- A folding arm for a 90 g quadcopter. It holds a motor, gears and the upper rotor bearing; a cover closes it from below.
- Datum: rotor axis at the arm's underside; x outward, y to the side it folds to, z up.
- Hinge post: at (-77, 6.7), tapering from 5.3 to 5.15 mm; room between shells from z 5.65 to 12.67. The arm turns 119°, stopped by its flanks in a slot that suits an 11.8 mm width.
- Steel leaf spring: flat face 6 mm from the hinge axis, at 211° in this frame when open and 92° when folded; z 8.2 to 10.7. It must hold the arm at both ends.
- Motor: 7 x 16.5 mm, axis at z 6, front face at x -10.1. Two 0.6 mm leads run to the fuselage.
- Crown wheel: 16.1 mm in diameter, hub top at z 11.4. Bush: 3 x 2 mm, from z 12.1.
- Rotor blades pass at z 15.4.
- Loads: 0.36 N lift, 4.1 mN·m rotor torque, crashes.
- 100,000 a year.

Crashes and a tight motor seat call for a tough, strong plastic: PA6, moulded as a channel open downward, with 0.65 mm walls. Everything drops in from below.

Outboard is a round pod, 18.9 mm wide and 15 mm high, whose roof seats the bush. Two ribs cradle the motor in a 6.91 mm bore. That 0.09 mm of grip allows for nylon swelling in damp air.

At the hinge the underside steps up to z 5.7 to fit between the shells. The barrel has about 0.25 mm of play on the post. It carries two lobes of 3 mm, 5.5 mm from the axis. Each comes to rest 22° past the leaf's centre, so the spring pushes the arm against its stop at either end.

An open channel twists easily, so a web ties the barrel to the arm's knee. The leads pass under it and leave by a curved window 4.5 mm from the hinge axis, where folding moves them least. Five bosses take the cover's screws.

CAD program (build123d, mm):

```python
"""Front left arm."""

from functools import cache
from math import acos, atan2, cos, dist, hypot, radians, sin, tan
from build123d import *

ARM_WALL = 0.65
RIB = 0.8
DRAFT = tan(radians(0.6))
SMALL_PILOT = 1.1
SMALL_BOSS = 2.9
SMALL_CUP = 4.6
PILOT_DEPTH = 3.8
POST_D = 5.3
SWEEP = 31
ARMS = {
    "front": dict(hinge=(21.5, -31), z=32, length=77, height=12.5, neck=(5.7, 12.5), heading=-SWEEP, fold=119, bend=(47.5, 20, 59, 9), tip=22.2),
    "rear": dict(hinge=(23.5, 33.3), z=7, length=77, height=14, neck=(4.6, 12), heading=SWEEP, fold=121, bend=(52, 22, 52, 13), tip=24.2),
}
ARM_HALF, HINGE_OFFSET, KNEE = 5.9, 6.7, 12
BARREL_R = 6
BARREL_HUB = 7.2
HINGE_PLAY = 0.2
RAMP_X, RAMP_RUN, RAMP_SKEW = -53.5, 4.7, 0.5
POD_R, POD_H, POD_EDGE, POD_BEAD = 9.45, 15, 1, (-8.2, 6, 2)
EARS, EAR_H, EAR_TOP = [(-11.3, 6.8), (-11.3, -6.8), (10.1, 0)], 5.5, 10.3
MID_SCREW, NECK_SCREW, NECK_BOSS_H = (-35, 0), (-62.5, 0), 2.2
LOBE_R, LOBE_D, LOBE_PAST = 5.5, 3, 22
KNEE_WEB, KNEE_WEB_GAP = ((3.1, -15), (9.5, 5.6)), 2.2  # from the hinge's hub (radius, angle) to the knee (along, across); its height over the neck's underside
LEAD_WINDOW = (4.5, 1.5, (150, 195))  # radius, width, angles
MOTOR_D = 7
MOTOR_L = 16.5
MOTOR_X = -10.1
MOTOR_Z = 6
CRADLES, CRADLE_GRIP = (-12, -25.4), 0.09  # they still grip the can once the nylon is damp and warm
SHAFT_D = 1.5
BUSH_D = 3
BUSH_L = 2
BUSH_Z = (-1.2, 12.1)
BUSH_BOSS = 4.8


def belt(wheels, z=0, on=Plane.XY):
    """A face like a belt laid anticlockwise round wheels (x, y, r); r is 0 at a sharp corner and negative in a hollow one."""
    spans, edges = [], []
    for (x0, y0, r0), (x1, y1, r1) in zip(wheels, wheels[1:] + wheels[:1]):
        a = atan2(y1 - y0, x1 - x0) - acos((r0 - r1) / hypot(x1 - x0, y1 - y0))
        spans.append((Vector(x0 + r0 * cos(a), y0 + r0 * sin(a), z), Vector(x1 + r1 * cos(a), y1 + r1 * sin(a), z)))
    for (a, b), (c, _) in zip(spans, spans[1:] + spans[:1]):
        edges.append(Edge.make_line(a, b))
        if (c - b).length > 1e-6:
            edges.append(Edge.make_tangent_arc(b, b - a, c))
    return on * Face(Wire(edges))


def crossing(a, b, c, first, second):
    """Where the edges ab and bc meet once they are moved to their left by first and second."""
    (px, py), (qx, qy) = [((s[1] - e[1]) / dist(s, e), (e[0] - s[0]) / dist(s, e)) for s, e in ((a, b), (b, c))]
    turn = px * qy - py * qx
    return b[0] + (first * qy - second * py) / turn, b[1] + (second * px - first * qx) / turn


def inset(points, by):
    by = by if isinstance(by, list) else [by] * len(points)
    return [crossing(points[k - 1], p, points[(k + 1) % len(points)], by[k - 1], by[k]) for k, p in enumerate(points)]


def plan(points, z=0, by=0, r=0, on=Plane.XY):
    """A face inside the anticlockwise points, drawn in by so much (or a list, edge by edge), with corners of radius r."""
    points, wheels = inset(points, by), []
    for k, b in enumerate(points):
        a, c = points[k - 1], points[(k + 1) % len(points)]
        bend = (r[k] if isinstance(r, list) else r) * (1 if (b[0] - a[0]) * (c[1] - b[1]) > (b[1] - a[1]) * (c[0] - b[0]) else -1)
        wheels.append((*crossing(a, b, c, bend, bend), bend))
    return belt(wheels, z, on)


def tower(sections, mode=Mode.ADD):
    """A ruled loft through like sections whose straight edges are parallel, with truly flat sides."""
    sides = [Face(Wire.make_polygon([a @ 0, a @ 1, b @ 1, b @ 0])) if a.geom_type == GeomType.LINE else Face.make_surface_from_curves(a, b)
             for low, high in zip(sections, sections[1:]) for a, b in zip(low.edges(), high.edges())]
    add(Solid(Shell([sections[0], *sides, sections[-1]])).fix(), mode=mode)


def pair(point):
    return [(point[0], point[1]), (-point[0], point[1])]


def polar(centre, r, angle):
    return centre[0] + r * cos(radians(angle)), centre[1] + r * sin(radians(angle))


def block(points, root, tip, mode=Mode.ADD, r=0, draft=DRAFT, on=Plane.XY):
    """A rib, pad or pocket that has its size at the tip and widens to its root."""
    tower([plan(points, root, -draft * abs(tip - root), r, on), plan(points, tip, 0, r, on)], mode=mode)


def rib(a, b, root, tip, t=RIB):
    nx, ny = (a[1] - b[1]) / dist(a, b) * t / 2, (b[0] - a[0]) / dist(a, b) * t / 2
    block([(a[0] - nx, a[1] - ny), (b[0] - nx, b[1] - ny), (b[0] + nx, b[1] + ny), (a[0] + nx, a[1] + ny)], root, tip)


def boss(places, d, root, tip, mode=Mode.ADD, draft=DRAFT, on=Plane.XY):
    """Round bosses or cored holes of diameter d at the tip, which widen to the root."""
    way, high = on.z_dir * (1 if tip > root else -1), abs(tip - root)
    seats = [Plane(on.from_local_coords((x, y, root)), x_dir=on.x_dir, z_dir=way) for x, y in places]
    add([Solid.make_cone(d / 2 + draft * high, d / 2, high, s) if draft else Solid.make_cylinder(d / 2, high, s) for s in seats], mode=mode)


def hole(places, d, z0, z1, on=Plane.XY):
    boss(places, d, z0, z1, Mode.SUBTRACT, 0, on)


def lead_in(places, d, mouth, way, size=0.3, on=Plane.XY):
    boss(places, d - 0.2, mouth, mouth + way * (size + 0.1), Mode.SUBTRACT, 1, on)


ALONG_X = Plane.YZ  # sketch y, z


def arm_outline(end, z, by):
    x, half = -ARMS[end]["length"], ARM_HALF - by
    return belt([(0, -half, 0), (0, half, 0), (x + KNEE - 1, ARM_HALF + 3, -3 - by), (x, HINGE_OFFSET, BARREL_R - by), (x + KNEE + 1, 3 - ARM_HALF, 3 - by)], z)


def ramp(low, high, x=RAMP_X, run=RAMP_RUN, to=-40):
    """A body under (or over) a face that steps from low to high along the skewed ramp."""
    points = [(60, low), (x, low), (x - run, high), (-140, high), (-140, to), (60, to)]
    profile = Face(Wire.make_polygon([(px - 40 * RAMP_SKEW, -40, pz) for px, pz in points]))
    return Solid.extrude(profile, (80 * RAMP_SKEW, 80, 0))


def under_arm(end, lift=0):
    return ramp(lift, ARMS[end]["neck"][0] + lift, RAMP_X + 0.45 * lift)


@cache
def arm_body(end, wall=0):
    a = ARMS[end]
    low, (_, neck) = -1 - wall, a["neck"]
    with BuildPart() as body:
        loft([arm_outline(end, z, wall + DRAFT * z) for z in (low, a["height"] - wall)], ruled=True)
        if neck < a["height"]:
            add(ramp(a["height"] + 1 - wall, neck - wall, RAMP_X - 4 + 0.4 * wall, 3, 40), mode=Mode.SUBTRACT)
        with BuildPart() as pod:
            boss([(0, 0)], 2 * (POD_R - wall - DRAFT * POD_H), low, POD_H - wall)
            if not wall:
                fillet(pod.faces().sort_by(Axis.Z)[-1].edges(), POD_EDGE)
    return body.part


def arm_screws(end):
    """Each cover screw, with the height where cover and arm meet at it."""
    return [(place, EAR_H) for place in EARS + [MID_SCREW]] + [(NECK_SCREW, ARMS[end]["neck"][0] + NECK_BOSS_H)]


@cache
def ear_room():
    with BuildPart() as room:
        boss(EARS, SMALL_CUP + 0.15, -1, EAR_H)
    return room.part


@cache
def arm_shell(end):
    a = ARMS[end]
    hinge, (neck_low, neck_top), roof = (-a["length"], HINGE_OFFSET), a["neck"], a["height"] - ARM_WALL / 2
    with BuildPart() as arm:
        add(arm_body(end))
        boss([(POD_BEAD[0], y) for y, _ in pair((POD_BEAD[1], 0))], POD_BEAD[2], -1, a["height"] + 0.4 if end == "front" else a["height"] - 0.3)
        boss(EARS, SMALL_BOSS - 0.1, EAR_H - 1, EAR_TOP)
        # Two lobes: the hinge spring snaps the arm open behind one and shut behind the other
        lobes = [polar(hinge, LOBE_R, 180 + SWEEP + angle) for angle in (-LOBE_PAST, LOBE_PAST - a["fold"])]
        boss(lobes, LOBE_D - 0.06, neck_low, neck_top - 1.2)
        boss(lobes, LOBE_D - 1.86, neck_top - 1.2, neck_top - 0.3, draft=1)
        add([arm_body(end, ARM_WALL), under_arm(end), ear_room()], mode=Mode.SUBTRACT)
        boss([MID_SCREW], SMALL_BOSS, roof, EAR_H)
        boss([NECK_SCREW], SMALL_BOSS, neck_top - ARM_WALL / 2, neck_low + NECK_BOSS_H)
        # Upper bearing seat and motor cradles
        boss([(0, 0)], BUSH_BOSS, POD_H - ARM_WALL / 2, BUSH_Z[1] + 0.1)
        hole([(0, 0)], BUSH_D - 0.04, BUSH_Z[1], BUSH_Z[1] + BUSH_L)
        lead_in([(0, 0)], BUSH_D - 0.04, BUSH_Z[1] + 0.1, 1, 0.2)
        hole([(0, 0)], SHAFT_D + 0.5, BUSH_Z[1], POD_H)
        for x in CRADLES:
            rib((x, 0.6 - ARM_HALF), (x, ARM_HALF - 0.6), roof, MOTOR_Z + 0.6)
        hole([(0, MOTOR_Z)], MOTOR_D - CRADLE_GRIP, MOTOR_X - MOTOR_L, MOTOR_X, ALONG_X)
        # Hinge hub with its web, and the window for the leads
        radius, width, (first, last) = LEAD_WINDOW
        with BuildSketch(Plane.XY.offset(neck_top - 2 * ARM_WALL)):
            SlotArc(Edge.make_three_point_arc(*(polar(hinge, radius, angle) for angle in (first, (first + last) / 2, last))), width)
        extrude(amount=3 * ARM_WALL, mode=Mode.SUBTRACT)
        rib(polar(hinge, 3, 245), polar(hinge, BARREL_R - 0.4, 245), neck_top - ARM_WALL / 2, neck_low + 0.2)
        # A web across the knee keeps the arm from twisting under the rotor's lift; the leads pass below it
        at_hub, (along, across) = KNEE_WEB
        rib(polar(hinge, *at_hub), (hinge[0] + along, across), neck_top - ARM_WALL / 2, neck_low + KNEE_WEB_GAP, ARM_WALL)
        boss([hinge], BARREL_HUB - 0.15, neck_top, neck_low)
        boss([hinge], POST_D + HINGE_PLAY - 0.1, neck_low, neck_top, Mode.SUBTRACT)
        lead_in([hinge], POST_D + HINGE_PLAY + 0.05, neck_low, 1, 0.2)
        for place, z in arm_screws(end):
            hole([place], SMALL_PILOT, z - 0.1, z + PILOT_DEPTH)
    return arm.part


part = arm_shell("front")
hand = 1

with BuildPart() as piece:
    add(part if hand > 0 else part.mirror(Plane.XZ))

result = piece.part
```
